Three thin tail fins pass through slots in an aircraft's body tube, whose 0.8 mm wall can't hold them upright alone. A part inside the tube must support their roots.

- Tube bore: 66.4 mm; outside: 68 mm.
- Fins: 1.5 mm thick, at the crown and at both sides. Each has a tab that runs from 19 to 53 mm ahead of the tube's rear edge and reaches 8 mm in from the tube's outside. Its root corners have 1 mm fillets.
- The last 16 mm of the tube belong to the tail cap.
- A long screwdriver passes along the axis; keep a 40 mm circle free.
- Side load on a fin: 3 N, 60 mm outside the tube.
- Outdoor use, 0 to 35 °C. Every gram at the tail counts.
- Quantity: three a year.

The load makes 180 N mm at a fin's root. Held over the tab's 8 mm depth, that becomes a couple of roughly 25 N, which the tube's wall takes at one end and this ring at the other.

The ring is 66 mm across, 1 mm thick and 39 mm long, and ends 0.5 mm short of the tail cap's room. Three blocks reach inward as deep as the tabs. Their slots are 1.8 mm wide, which leaves 0.15 mm a side for epoxy, and 36 mm long, 1 mm more than the tab at each end. The root fillets stay outside the ring. The cheeks beside each slot are 1.15 mm thick. Once the tabs are in, they fix the ring's angle, so it needs no key of its own. Lengthwise they leave it 1 mm each way, twice the gap to the tail cap's room, so its rear edge must be set 16.5 mm inside the tube's before the epoxy sets. Epoxy in the 0.2 mm gap round the ring bonds it to the bore; loose, it could turn and let all three fins lean.

Five windows, 29 x 17 mm, take out wall that carries little. The blocks end at a radius of 26 mm, clear of the screwdriver. Sintered PA12 makes ring and blocks in one piece, printed upright so that it stays round.

The model, in CadQuery:

```python
"""Fin ring.

The origin is on the tube's axis at the ring's front edge, 55.5 mm ahead of the tube's rear edge; y runs aft, z up.
The FROM and TO stations count from the aircraft's nose tip, where the tube's rear edge is at 900.
"""

import cadquery as cq
from math import cos, radians, sin

SLIP = 0.2  # room a side in printed slip joints and bond lines
LEAD_IN = 0.5
BODY_R, BODY_WALL = 34, 0.8
BORE_R = BODY_R - BODY_WALL
SPIGOT_R = BORE_R - SLIP
FIN_T = 1.5
TAB_FROM, TAB_TO, TAB_DEPTH, TAB_FILLET, FIN_SLOT_W = 847, 881, 8, 1, 1.8
FIN_RING_FROM, FIN_RING_TO, FIN_RING_WINDOW = 844.5, 883.5, (29, 17, 4)
LOW = (True, True, False)


def radial(y, angle, r):
    """A place round the fuselage axis: its z points outward, its x aft."""
    out = cq.Vector(cos(radians(angle)), 0, sin(radians(angle)))
    return cq.Workplane(cq.Plane(out * r + cq.Vector(0, y, 0), xDir=(0, 1, 0), normal=out))


def ring(outer, inner, y0, y1):
    """A sleeve about the fuselage axis, with lead-ins on its outer rims."""
    lead = min(LEAD_IN, (outer - inner) / 3)
    return (
        cq.Workplane("XY")
        .polyline([(inner, y0), (outer - lead, y0), (outer, y0 + lead), (outer, y1 - lead), (outer - lead, y1), (inner, y1)])
        .close()
        .revolve(360, (0, 0, 0), (0, 1, 0))
    )


FIN_SLOTS = [((TAB_FROM + TAB_TO) / 2, angle) for angle in (0, 90, 180)]

length = FIN_RING_TO - FIN_RING_FROM
holder = ring(SPIGOT_R, SPIGOT_R - 1, 0, length)

# windows
window_length, window_width, window_r = FIN_RING_WINDOW
window = cq.Sketch().rect(window_length, window_width).vertices().fillet(window_r)
for angle in (45, 135, 225, 270, 315):
    holder = holder.cut(radial(length / 2, angle, SPIGOT_R).placeSketch(window).extrude(3, both=True))

for _, angle in FIN_SLOTS:
    holder = holder.union(
        radial(length / 2, angle, BODY_R - TAB_DEPTH).box(length, FIN_T + 2.6, TAB_DEPTH - 1.6, centered=LOW)
    )
for y, angle in FIN_SLOTS:
    holder = holder.cut(
        radial(y - FIN_RING_FROM, angle, BODY_R - TAB_DEPTH).box(
            TAB_TO - TAB_FROM + 2 * TAB_FILLET, FIN_SLOT_W, TAB_DEPTH, centered=LOW
        )
    )

result = holder
```
